Shoppers see this part as the front of a white robot's legs and feet, and knock against it; 100 a year, with little money for tools. Heights are from the floor, y from the middle. The given surface flows from a column about 205 wide at the top into two toes, about 390 wide and 190 ahead of the seam. It may fill heights 38 to 373. A rear half meets it at the sides, in the robot's middle plane, with a 0.8 mm gap. A lidar centred 12 ahead of the seam scans forward at height 182 and needs 120° of view. A dark panel shows between the toes, arched through y/z ±46/40, ±27/92 and 0/130. Sonars 14 mm across look out at ±104/81 and ±127/81. Bonded blocks inside, 12 ahead of the seam at heights 54 and 322, each have two 3.8 mm pegs, 14 apart, which reach 1.85 into this part.

A large, smooth, double-curved skin at 100 a year suits vacuum forming: one simple mould instead of an injection tool. I form it in white ABS, coloured through, so that scratches stay white. The 5 mm sheet is blown to a bubble first, which keeps the flanks thick; the finished wall is 3 mm.

Forming asks that the shell draws off its mould. Its flanks therefore leave the seam at a slope of 0.06, about 3.4°, instead of running straight back. It is trimmed at heights 40 and 371, and 0.4 short of the middle plane.

Openings are routed afterwards. The lidar slot is 168 × 12 with round ends, which gives about 125° of view. The panel's arch follows its given line, with a 6 mm radius at the tip. Four sonar holes of 14.2 are drilled square to the skin.

Inside, 4 mm dimples are drilled 2 deep for the blocks' pegs. They place each block while its glue sets and do not show outside.

The model, in FreeCAD:

```python
"""Legs front."""

import math

import FreeCAD as App
import Part
from FreeCAD import Vector

UP = Vector(0, 0, 1)
FRONT = Vector(-1, 0, 0)
SIDES = (-1, 1)  # left, right
WALL = 3  # formed from 5 mm sheet that is blown to a bubble first, so that the flanks stay thick
SEAM = 0.4  # half of the gap between a front and a rear shell
SEAM_DRAFT = 0.06  # the slope at which straight flanks leave the seam
DIMPLE_D = 4
DIMPLE_DEPTH = 2
LEG_ROWS = [  # z, then x and y from between the toes round the right foot to the heel
    (26, -116, 0, -120, 22, -166, 50, -184, 124, -142, 173, -62, 180, 0, 190, 44, 176, 70, 146, 104, 126, 158, 98, 186, 46, 186, 0),
    (58, -122, 0, -126, 22, -186, 48, -202, 130, -154, 187, -62, 192, 0, 203, 46, 189, 74, 152, 106, 128, 163, 100, 196, 48, 196, 0),
    (98, -112, 0, -116, 20, -176, 44, -186, 124, -142, 176, -58, 183, 0, 194, 44, 181, 70, 144, 100, 120, 152, 92, 184, 45, 184, 0),
    (136, -90, 0, -93, 18, -126, 42, -128, 104, -98, 149, -42, 161, 0, 164, 38, 156, 64, 130, 90, 106, 124, 78, 144, 39, 144, 0),
    (158, -60, 0, -60, 22, -61, 50, -60, 86, -47, 118, -22, 134, 0, 136, 26, 134, 54, 122, 75, 98, 88, 67, 93, 34, 93, 0),
    (200, -57, 0, -57, 22, -56, 50, -54, 84, -42, 115, -20, 131, 0, 133, 25, 131, 52, 119, 73, 95, 85, 65, 90, 33, 90, 0),
    (280, -57, 0, -57, 20, -56, 46, -53, 77, -41, 105, -19, 121, 0, 123, 24, 121, 50, 110, 70, 88, 81, 60, 86, 30, 86, 0),
    (382, -49, 0, -49, 17, -48, 38, -44, 63, -34, 84, -16, 97, 0, 99, 20, 97, 42, 88, 59, 70, 70, 48, 75, 24, 75, 0)]
SHELL_Z = (40, 371)  # where the pair of shells is trimmed
SLOT_Z, SLOT = 182, (168, 12)  # the lidar looks out here
WEDGE, WEDGE_TIP = [(46, 40), (27, 92), (0, 130)], 6  # y, z of the dark panel's right edge; radius of its tip
TOE_SONARS, SONAR_D = [(104, 81), (127, 81)], 14  # y, z
BLOCKS = {"foot": 54, "leg": 322}  # z
BLOCK_PEGS = (-12, 7)  # x of the pegs' middle, and half their distance
FAR = 300  # beyond any shell


def rod(d, z0, z1, place):
    """A cylinder along a place's normal, from z0 to z1 above its point."""
    point, normal = place
    return Part.makeCylinder(d / 2, z1 - z0, point + normal * z0, normal)


def pointed(d, depth, place):
    """A cylinder along a place's normal that ends in a drill's point, depth above the place."""
    point, normal = place
    shoulder = depth - 0.3 * d
    cone = Part.makeCone(d / 2, 0, 0.3 * d, point + normal * shoulder, normal)
    return rod(d, -2, shoulder, place).fuse(cone)


def fair(rows):
    """Rows at close steps along the smooth curve that the given rows cage."""
    def mix(*parts):
        return tuple(sum(w * r[k] for w, r in parts) for k in range(len(rows[0])))
    for _ in range(2):
        middles = [mix((1 / 2, a), (1 / 2, b)) for a, b in zip(rows, rows[1:])]
        knees = [mix((1 / 8, a), (3 / 4, b), (1 / 8, c)) for a, b, c in zip(rows, rows[1:], rows[2:])] + [rows[-1]]
        rows = [rows[0], *(r for pair in zip(middles, knees) for r in pair)]
    return rows


def lobed(z, *xy):
    half = list(zip(xy[::2], xy[1::2]))
    ring = half[6:] + [(x, -y) for x, y in half[-2:0:-1]] + half[:6]
    return [Vector(x, y, z) for x, y in fair(ring[-2:] + ring + ring[:3])[8:8 + 4 * len(ring):2]]


SECTIONS = [lobed(*row) for row in fair(LEG_ROWS)]


def spline(points, start, end):
    """The cubic curve through points at parameters 0, 1, 2 and so on, with the given derivatives at its ends."""
    last = len(points) - 1
    slopes = [start] + [Vector(0, 0, 0)] * (last - 1) + [end]
    for _ in range(50):  # settles on the slopes that make the curvature continuous
        for i in range(1, last):
            slopes[i] = ((points[i + 1] - points[i - 1]) * 3 - slopes[i - 1] - slopes[i + 1]) * 0.25
    third = 1 / 3
    poles = [points[0], points[0] + start * third]
    for i in range(1, last):
        poles.append((points[i] + slopes[i] * third) * 2 - (points[i + 1] - slopes[i + 1] * third))
    poles += [points[last] - end * third, points[last]]
    curve = Part.BSplineCurve()
    curve.buildFromPolesMultsKnots(poles, [4] + [1] * (last - 1) + [4], [float(i) for i in range(last + 1)], False, 3)
    return curve.toShape()


def skin(depth=0):
    """The legs' outer body, or the body that lies depth under its surface."""
    net, wires = SECTIONS, []
    for i, ring in enumerate(net):
        below, above, n = net[max(i - 1, 0)], net[min(i + 1, len(net) - 1)], len(ring)
        points = [p + (ring[(k + 1) % n] - ring[k - 1]).cross(above[k] - below[k]).normalize() * depth for k, p in enumerate(ring)]
        points = [Vector(p.x if k % (n // 2) else 0, p.y, p.z if 0 < i < len(net) - 1 else points[0].z) for k, p in enumerate(points)]
        edges = []
        for half in (points[:n // 2 + 1], points[n // 2:] + points[:1]):
            way = Vector(half[1].x, -math.copysign(half[1].x * SEAM_DRAFT, half[0].y), 0)
            edges.append(spline(half, way, Vector(-way.x, way.y, 0)))
        wires.append(Part.Wire(edges))
    return Part.makeLoft(wires, True, False, False, 8)


outer = skin()
inner = skin(WALL)


def crossings(body, through, way):
    """The points where a line passes through a body's surface."""
    line = Part.makeLine(through - way * (2 * FAR), through + way * (2 * FAR))
    return [v.Point for v in body.common(line).Vertexes]


def spot(through, way):
    """The point where a line through that point leaves the skin going that way, and the normal outward."""
    point = max(crossings(outer, through, way), key=lambda p: p.dot(way))
    face = min(outer.Faces, key=lambda f: f.distToShape(Part.Vertex(point))[0])
    normal = face.normalAt(*face.Surface.parameter(point))
    if normal.dot(way) < 0:
        normal = normal * -1
    return point, normal


def peg_pair(middle, reach):
    """Two places on a shell's inner face, that far to either side of a spot and parallel to it."""
    point, normal = middle
    across = UP.cross(normal).normalize()
    places = []
    for s in SIDES:
        start = point + across * (s * reach)
        hit = min(crossings(inner, start, normal), key=lambda p: (p - start).Length)
        places.append((hit, normal))
    return places


def dimple_spots():
    x, reach = BLOCK_PEGS
    return [place for z in BLOCKS.values() for s in SIDES for place in peg_pair(spot(Vector(x, 0, z), Vector(0, s, 0)), reach)]


def sonar_spots():
    return [spot(Vector(0, s * y, z), FRONT) for s in SIDES for y, z in TOE_SONARS]


def wedge_outline():
    edge = Part.Arc(*(Vector(0, y, z) for y, z in WEDGE)).toShape().Curve
    y, z, radius = edge.Center.y, edge.Center.z, edge.Radius
    bottom = WEDGE[0][1] - 20
    foot = y + math.sqrt(radius ** 2 - (bottom - z) ** 2)
    # the tip's arc touches both flanks from inside
    rise = math.sqrt((radius - WEDGE_TIP) ** 2 - y ** 2)
    stretch = radius / (radius - WEDGE_TIP)
    touch_y, touch_z = y - y * stretch, z + rise * stretch
    side_y, side_z = WEDGE[1]
    right = Part.Arc(Vector(0, foot, bottom), Vector(0, side_y, side_z), Vector(0, touch_y, touch_z))
    tip = Part.Arc(Vector(0, touch_y, touch_z), Vector(0, 0, z + rise + WEDGE_TIP), Vector(0, -touch_y, touch_z))
    left = Part.Arc(Vector(0, -touch_y, touch_z), Vector(0, -side_y, side_z), Vector(0, -foot, bottom))
    base = Part.LineSegment(Vector(0, -foot, bottom), Vector(0, foot, bottom))
    return Part.Face(Part.Wire([c.toShape() for c in (right, tip, left, base)]))


def slot_outline():
    width, height = SLOT
    r = height / 2
    y = width / 2 - r
    low, high = SLOT_Z - r, SLOT_Z + r
    curves = [
        Part.LineSegment(Vector(0, -y, low), Vector(0, y, low)),
        Part.Arc(Vector(0, y, low), Vector(0, y + r, SLOT_Z), Vector(0, y, high)),
        Part.LineSegment(Vector(0, y, high), Vector(0, -y, high)),
        Part.Arc(Vector(0, -y, high), Vector(0, -y - r, SLOT_Z), Vector(0, -y, low))]
    return Part.Face(Part.Wire([c.toShape() for c in curves]))


def half_shell():
    """The front shell of the legs, as formed and trimmed, with dimples."""
    z0, z1 = SHELL_Z
    shell = Part.makeBox(FAR - SEAM, 2 * FAR, z1 - z0, Vector(-FAR, -FAR, z0))
    shell = shell.common(outer).cut(inner)
    for place in dimple_spots():
        shell = shell.cut(pointed(DIMPLE_D, DIMPLE_DEPTH, place))
    return shell


openings = [slot_outline(), wedge_outline()]

shell = half_shell()
for outline in openings:
    shell = shell.cut(outline.extrude(FRONT * FAR))
for place in sonar_spots():
    shell = shell.cut(rod(SONAR_D + 0.2, -2 * WALL, 2, place))

result = shell
Part.show(result)
```
